A rack controller needs a plate that tells the service engineer its name, serial number, supply and fuse: four lines of up to 30 characters, with letters 3 mm high. Allow 5 mm from line to line and 2.5 mm for each character.

The plate goes on the flat outside of the chassis's side wall, which is bare aluminium. From the wall's lower front corner, the flat area runs from 5 to 255 mm back and from 5 to 115 mm up. The wall has no holes, and none may be added. The rack leaves 15 mm beside it. The plate must stay legible through years of wiping with alcohol and water, at 10 to 40 °C. It carries no load. We build 150 units a year, with one plate each.

Four lines at 5 mm take 20 mm, and 30 characters at 2.5 mm take 75 mm. A plate of 84 × 28 mm leaves margins of about 4 mm all round and fits easily on the wall.

I cut it from 0.5 mm 5052 aluminium sheet. Alcohol doesn't attack the metal, while a printed paper label would soften and smear. The thin plate takes almost nothing of the 15 mm beside the chassis.

As the wall may not be drilled, the plate has no holes either: its whole back, 23.5 cm², is there for adhesive. The corners are rounded to 1.5 mm, because a sharp corner is the first place a cloth catches and starts to peel. The lettering is engraved in the flat blank afterwards, about 0.1 mm deep, because alcohol can wipe printed ink off bare metal.

The part in build123d (millimetres):

```python
"""Nameplate."""

from build123d import *

NAMEPLATE = (84, 28, 0.5)

with BuildPart() as part:
    with BuildSketch():
        RectangleRounded(*NAMEPLATE[:2], 1.5)
    extrude(amount=NAMEPLATE[2])

result = part.part
```
